- Keeps a 124 g indoor camera from sliding on a shelf, and sets the edge over which it would tip.
- Sticks under a plastic foot. Datum: the axis of the camera's body, y to the rear.
- Foot outline: a nose of 23 mm radius about y −1.3, with straight sides running to corners of 8 mm radius about x ±3.5, y 34.3.
- A hanging slot for a wall screw starts at y 32.7 and must stay open.
- Four screws must stay in reach with the pad in place: countersunk heads of 6.7 mm at y ±8, and driver ways of about 5.8 mm at x ±11.5.
- The foot will get a recess 0.6 mm deep, cut to follow the pad.
- Load: a hand may press down with 100 N.
- 200,000 a year.

Grip and a wide stance are what count, so the pad follows the foot's outline only 0.9 mm in from its edge. That gives 22.1 mm of half width against tipping and still leaves the foot a rim round the recess.

EPDM sheet, self-adhesive, is cut on a steel-rule die: the piece is flat, and one stroke makes outline and holes. At 1 mm thick it fills the 0.6 mm recess and stands 0.4 mm proud, so the rubber touches the shelf and the plastic doesn't.

It stops at y 29, 3.7 mm short of the slot, with corners of 3 mm radius that are less apt to peel. All four holes are 7.5 mm across. That clears the largest screw head by 0.4 mm all round, and the camera can be opened without lifting the pad.

The part in CadQuery (millimetres):

```python
"""Foot pad. Its holes leave all four screws in reach."""

from math import sqrt
import cadquery as cq

TOWER_X = 11.5
FOOT_SCREW_Y = 8
FOOT_SCREW_HEAD_D = 6.72
FOOT_R, FOOT_NOSE_AHEAD, FOOT_REAR, FOOT_CORNER_R, FOOT_CORNER_X = 23, 1.3, 42.3, 8, 3.5
FOOT_PAD_T = 1
FOOT_PAD_INSET = 0.9
FOOT_PAD_REAR = 29
FOOT_PAD_CORNER_R = 3
TOWERS = [(-TOWER_X, 0), (TOWER_X, 0)]
FOOT_SCREWS = [(0, -FOOT_SCREW_Y), (0, FOOT_SCREW_Y)]


def leg(radius, other):
    """On a circle of that radius, the coordinate that goes with the other."""
    return sqrt(radius**2 - other**2)


# The foot's outline, drawn in and cut short of the slot.
nose = FOOT_R - FOOT_PAD_INSET
front = cq.Vector(0, -FOOT_NOSE_AHEAD)
rear = cq.Vector(FOOT_CORNER_X, FOOT_REAR - FOOT_CORNER_R)
along, share = (rear - front).normalized(), (FOOT_R - FOOT_CORNER_R) / (rear - front).Length
side = along * share + cq.Vector(along.y, -along.x) * leg(1, share)
flank = front + side * nose
rear_x = (nose - side.y * (FOOT_PAD_REAR - front.y)) / side.x

result = (
    cq.Workplane("XY")
    .moveTo(-flank.x, flank.y)
    .threePointArc((0, front.y - nose), (flank.x, flank.y))
    .lineTo(rear_x, FOOT_PAD_REAR)
    .lineTo(-rear_x, FOOT_PAD_REAR)
    .close()
    .extrude(FOOT_PAD_T)
    .edges("|Z")
    .edges(">Y")
    .fillet(FOOT_PAD_CORNER_R)
)

holes = (
    cq.Workplane("XY")
    .pushPoints(FOOT_SCREWS + TOWERS)
    .circle(FOOT_SCREW_HEAD_D / 2 + 0.4)
    .extrude(FOOT_PAD_T)
)

result = result.cut(holes)
```
